The tail drive of a flooded robotic fish pulls its stern down. A float high under the back has to lift it again and keep the fish upright.
- It displaces at least 0.35 litre.
- It is bonded to the removable back cover, under two ribs 25 mm either side of the middle. Their lower edges slope up toward the nose at 13°, from 100 mm above the hull's centre line at the aft end to 122 mm at the front, over a length of 98 mm.
- The space between the frames ahead and behind is 104 mm long.
- It hangs down through an opening 102 mm wide.
- Wires below reach 67.3 mm above the centre line.
- It is always wet, to 3 m depth, and must not soak up water.

We need two a year.

Closed-cell foam takes up no water and needs no sealing, where a hollow float could leak. Sawn from stock it needs no tool.

The block is 98 mm long and 96 mm wide, which leaves 3 mm to the opening on each side and 6 mm in all lengthways. Its underside lies 70 mm above the centre line, 2.7 mm clear of the wires. The top is one mitred cut at 13°, so it meets both ribs along their whole length for the bond; the height grows from 29.7 mm aft to 52.3 mm in front.

With a mean height of 41 mm it displaces 98 × 96 × 41 mm, or 0.39 litre. All other faces are square, so the saw needs only one angled setting.

The model, in FreeCAD:

```python
"""Back buoyancy block. x = 0 is its front face, with the nose toward +x; z = 0 is its underside, 70 mm above the hull's centre line."""

import math
import FreeCAD as App
import Part
from FreeCAD import Vector

BACK_FOAMS = ((213, 70, (98, 96, 41), 13), (317, 109, (64, 96, 23), 6))  # under the aft and fore back shells: front, underside, size, slope


def outline(points, y=0):
    """A closed polygon on a plane."""
    corners = [Vector(x, y, z) for x, z in points]
    return Part.Face(Part.makePolygon(corners + corners[:1]))


def back_foam_top(fore):
    """It follows the rise of the back."""
    *_, (length, _, high), slope = BACK_FOAMS[fore]
    rise = length / 2 * math.tan(math.radians(slope))
    return [(0, high + rise), (-length, high - rise)]


fore = False

length, wide, _ = BACK_FOAMS[fore][2]
foam = outline([(-length, 0), (0, 0), *back_foam_top(fore)], y=-wide / 2).extrude(Vector(0, wide, 0))

result = foam
Part.show(result)
```
